This skin closes the sides and tail of a rover's body, 467 mm wide over its frame, from 165 mm ahead of the rocker axis to the frame's rear face 173.5 mm behind it. Heights count from the belly; the deck rests at 180.5. Frame threads lie at 30 and 154 high: M4 158 ahead, M3 158 behind. The 35 mm rocker shafts pass through at 42 high, each with two 10 mm pins that swing ±17.5° on a 41 mm radius.

Fittings, as distance behind the axis and height:
- right: 16 mm stop button (−18, 158); switch with 22 mm collar (−11, 116), M3 at 58 pitch; meter with 8 mm collar (102, 154), M3 at 24
- left: 16 mm socket (−11, 118); radio with 8 mm collar (−29, 152), M3 at 44

Eight M5 bracket screws cross the tail at ±143 and ±204 from the middle, 22 and 164 high. Dusty mines; two a year.

Frame plates carry the loads, so the skin only has to cover and hold light fittings. I use 1.5 mm 5052-H32, cut by laser and bent twice into a U. 5052 takes the 2 mm inside radius without cracking. The U is open toward the front and slides on from behind in one piece, with no seam at the rear corners. It must go on before the rockers, and comes off only after them, because their shafts pass through closed openings.

All holes are cut in the flat blank, which is cheaper than drilling a bent part and needs no jig. Screw holes have normal clearance, which takes up the bend's error.

The rocker openings are 96 × 40 mm with 8 mm corners. A swinging pin reaches 41 + 5 = 46 mm sideways and 41 × sin 17.5° + 5 = 17.3 mm up or down, and the shaft reaches 17.5 mm, so both stay clear. The bracket screws pass through the tail and clamp it to the frame. Gold anodising protects the sheet and gives it its colour.

The part in FreeCAD (millimetres):

```python
"""Rear shell.

x points to the rover's left, y backward from the rocker axis, and z up from the ground: the belly, from which the brief counts heights, lies at z = 280.
"""

import math
import FreeCAD as App
import Part
from FreeCAD import Vector

BODY_X, REAR_Y, SEAM_Y, BELLY_Z, DECK_Z = 235, 175, -165, 280, 462
SKIN = 1.5
SKIN_BEND_R = 2
FRAME_TOP = DECK_Z - SKIN
BULKHEAD_Y = -158
SHELL_SCREW_Z, SHELL_SCREW_Y = (310, 434), (-177, 158)
STOP_AT, METER_AT, SWITCH_AT = (-18, 438), (102, 434), (-11, 396)  # y and z on the right side
RADIO_AT = (-29, 432)
CHARGE_AT = (-11, 398)
METER_PITCH, SWITCH_PITCH, RADIO_PITCH = 24, 58, 44
SWITCH_ENTRY = 22
SMALL_ENTRY = 8
PIVOT_Z = 322
PIVOT_OPENING = (96, 40, 8)
BACK_SCREWS = [(x, z) for x in (143, 204) for z in (302, 444)]
CLEAR = {3: 3.4, 4: 4.5, 5: 5.5}


def drill(points, along, d):
    """Cutters through the skin, each starting 1 mm outside it and ending 1 mm inside."""
    return [Part.makeCylinder(d / 2, SKIN + 2, p - along, along) for p in points]


def pair(middle, pitch):
    return [(middle[0] + s * pitch / 2, middle[1]) for s in (-1, 1)]


def body_block(inset, radius):
    """Block inset from the sides and rear, with rounded rear corners; it runs past the open faces by the inset."""
    x, y = BODY_X - inset, REAR_Y - inset
    block = Part.makeBox(2 * x, y - SEAM_Y + inset, FRAME_TOP - BELLY_Z + 2 * inset,
                         Vector(-x, SEAM_Y - inset, BELLY_Z - inset))
    corners = [e for e in block.Edges
               if abs(e.CenterOfMass.x) > x - 0.01 and e.CenterOfMass.y > y - 0.01]
    return block.makeFillet(radius, corners)


CRADLE_SCREWS = [(s * x, z) for s in (-1, 1) for x, z in BACK_SCREWS]


def through_side(side, d, points):
    return drill([Vector(side * BODY_X, y, z) for y, z in points], Vector(-side, 0, 0), d)


def through_end(y, d, points):
    return drill([Vector(x, y, z) for x, z in points], Vector(0, -math.copysign(1, y), 0), d)


REAR_SHELL_HOLES = []
for s in (-1, 1):
    REAR_SHELL_HOLES += through_side(s, CLEAR[4], [(BULKHEAD_Y, z) for z in SHELL_SCREW_Z])
    REAR_SHELL_HOLES += through_side(s, CLEAR[3], [(SHELL_SCREW_Y[1], z) for z in SHELL_SCREW_Z])
REAR_SHELL_HOLES += through_side(-1, 16.2, [STOP_AT])
REAR_SHELL_HOLES += through_side(-1, SWITCH_ENTRY + 0.5, [SWITCH_AT])
REAR_SHELL_HOLES += through_side(-1, SMALL_ENTRY + 0.5, [METER_AT])
REAR_SHELL_HOLES += through_side(-1, CLEAR[3], pair(METER_AT, METER_PITCH) + pair(SWITCH_AT, SWITCH_PITCH))
REAR_SHELL_HOLES += through_side(1, 16.2, [CHARGE_AT])
REAR_SHELL_HOLES += through_side(1, SMALL_ENTRY + 0.5, [RADIO_AT])
REAR_SHELL_HOLES += through_side(1, CLEAR[3], pair(RADIO_AT, RADIO_PITCH))
REAR_SHELL_HOLES += through_end(REAR_Y, CLEAR[5], CRADLE_SCREWS)

shell = body_block(0, SKIN_BEND_R + SKIN).cut(body_block(SKIN, SKIN_BEND_R))
shell = shell.cut(REAR_SHELL_HOLES)

width, height, radius = PIVOT_OPENING
opening = Part.makeBox(2 * (BODY_X + 1), width, height,
                       Vector(-BODY_X - 1, -width / 2, PIVOT_Z - height / 2))
opening = opening.makeFillet(radius, [e for e in opening.Edges if abs(e.CenterOfMass.x) < 1])
shell = shell.cut(opening)

result = shell
Part.show(result)
```
